This is the outer half of the tilt gearbox in a camera bracket, 30,000 a year, greased and shielded from rain by a seal outside it. Measured from the tilt axis (y up, z toward the motor), it sits in a 21.65 mm hole in the drum's end wall, z = -15.8 to -14.8, with a wider seal rebate from there out to -16.4, and carries a 19 mm hub journal with about 30 N and, at (-2.1, -17.3), a 3 mm idler journal from z = -15.5 to -13.5 with 34 N, or 150 N when a hand forces the camera. Round the idler's axis and down from there, the end wall's inner face has a groove 5.9 mm wide and 0.75 mm deep, to z = -15.55. The gear plate opposite has its face at z = -6.2 with 4.45 mm sockets at (7, 10) and (-15.4, -24.6) and a screw hole at (13.2, -23.5); between them a sector of 15.1 mm radius swings below the axis and a 24.7 mm wheel turns on the idler from z = -9.2.

Hub and idler mesh with each other, so both bushes belong in one piece. I mould it in acetal, which runs on steel without separate liners.

- A 21.6 mm disc fills the drum's hole and has a 19.2 mm bore, which leaves a 1.2 mm ring.
- A stem, 1.2 mm thick, goes down to the idler. There a small tapered boss lengthens the bush to 1.9 mm. Some 1.5 mm of it bears: 34 / (3 x 1.5) = 7.6 MPa with the camera, and 33 MPa for the moment that a hand forces it.
- The mouth of that bush has a 0.3 mm chamfer, to clear the radius at the journal's root.
- Three pillars, 4.6 mm across at the foot, reach the gear plate outside the paths of sector and wheel. Two enter its sockets by 0.6 mm and locate it. All three are cored for 2.2 mm tapping screws.

CAD program (CadQuery, mm):

```python
"""Gear case. The outer half of the gearbox: the bushes of hub and idler in one moulding, and three pillars for the gear plate."""

from math import atan2, cos, degrees, radians, sin, tan
import cadquery as cq

DRAFT = 0.7
LEAD_IN = 0.3
SMALL_PILOT = 1.75
SHAFT_OFFSET = 8
EAR_PITCH = 31
MODULE = 0.6
PINION_TEETH = 10
IDLER_WHEEL_TEETH = 40
IDLER_PINION_TEETH = 9
SECTOR_TEETH = 49
DRUM_HALF = 16.4
DRUM_WALL = 1.6
JOURNAL_D = 19
HUB_PLAY = 0.2
IDLER_JOURNAL_D = 3
JOURNAL_PLAY = 0.06
IDLER_Z = (-15.5, -13.5, -9.2, -6.5, -4.7)  # outer journal, pinion, wheel, inner journal, end
IDLER_ROOT_R = 0.3
IDLER_BEARING, PINION_BEARING, MOTOR_TURN = -97, 45, 43  # tilt axis to idler, idler to motor shaft, and can to shaft
TILT_MOTOR_FACE = -4.5
GEAR_PLATE_T = 1.7
CASE_T, CASE_D, CASE_STEM, IDLER_BOSS_D = 1.2, 21.6, 8.4, 5.6
PILLARS, PILLAR_D, PILLAR_SOCKET = [(7, 10), (-15.4, -24.6)], 4.6, 0.6
DRUM_INSIDE = DRUM_HALF - DRUM_WALL
CASE_FACE, GEAR_PLATE_FACE = CASE_T - DRUM_INSIDE, TILT_MOTOR_FACE - GEAR_PLATE_T


def polar(r, angle):
    return cq.Vector(r * cos(radians(angle)), r * sin(radians(angle)), 0)


def slope(length, angle=DRAFT):
    return abs(length) * tan(radians(angle))


IDLER_AT = polar(MODULE * (SECTOR_TEETH + IDLER_PINION_TEETH) / 2, IDLER_BEARING)
TILT_SHAFT_AT = IDLER_AT + polar(MODULE * (IDLER_WHEEL_TEETH + PINION_TEETH) / 2, PINION_BEARING)
TILT_CAN_AT = TILT_SHAFT_AT - polar(SHAFT_OFFSET, MOTOR_TURN)
LOWER_EAR = TILT_CAN_AT + polar(EAR_PITCH / 2, MOTOR_TURN - 90)


def rounds(places, d, start, end, draft=DRAFT):
    """Bosses or cored holes: d across at start, narrowing by the draft toward end."""
    length = abs(end - start)
    cone = cq.Solid.makeCone(
        d / 2, d / 2 - slope(length, draft), length, cq.Vector(0, 0, start), cq.Vector(0, 0, end - start)
    )
    return cq.Workplane("XY").pushPoints(places).eachpoint(lambda loc: cone.moved(loc))


def pilot_holes(places, d, mouth, end):
    """Cored holes for tapping screws, d across at half their depth."""
    return rounds(places, d + slope(end - mouth), mouth, end)


x, half, rear = IDLER_AT.x, CASE_STEM / 2, cq.Vector(*PILLARS[1], 0)
front = cq.Vector(*PILLARS[0], 0)
floor = cq.Workplane("XY", origin=(0, 0, -DRUM_INSIDE))

case = (
    cq.Workplane("XY", origin=(0, 0, -DRUM_HALF))
    .circle(CASE_D / 2)
    .extrude(DRUM_WALL + CASE_T)
    .faces("<Z")
    .edges()
    .chamfer(LEAD_IN)
)
stem = [
    polar(CASE_D / 2 - 0.1, -159),
    cq.Vector(x - half, -13.6, 0),
    cq.Vector(x - half, LOWER_EAR.y, 0),
    cq.Vector(x + half, LOWER_EAR.y, 0),
    cq.Vector(x + half, -14.8, 0),
    polar(CASE_D / 2 - 0.1, -37),
]
case = case.union(floor.polyline(stem).close().extrude(CASE_T))
for start, end in ((rear, LOWER_EAR), (front * 0.5, front)):
    middle, run = (start + end) * 0.5, end - start
    case = case.union(
        floor.pushPoints([(middle.x, middle.y)])
        .slot2D(run.Length + PILLAR_D, PILLAR_D, degrees(atan2(run.y, run.x)))
        .extrude(CASE_T)
    )
case = case.union(rounds([IDLER_AT], IDLER_BOSS_D, -DRUM_INSIDE, IDLER_Z[0], draft=10))

idler_bore = IDLER_JOURNAL_D + JOURNAL_PLAY
case = (
    case.copyWorkplane(cq.Workplane("XY", origin=(0, 0, CASE_FACE)))
    .hole(JOURNAL_D + HUB_PLAY)
    .pushPoints([(IDLER_AT.x, IDLER_AT.y)])
    .cskHole(idler_bore, idler_bore + 2 * IDLER_ROOT_R, 90)
)

for places, end in ((PILLARS, GEAR_PLATE_FACE + PILLAR_SOCKET), ([LOWER_EAR], GEAR_PLATE_FACE)):
    case = case.union(rounds(places, PILLAR_D, CASE_FACE, end))
    case = case.cut(pilot_holes(places, SMALL_PILOT, end, CASE_FACE))

result = case
```
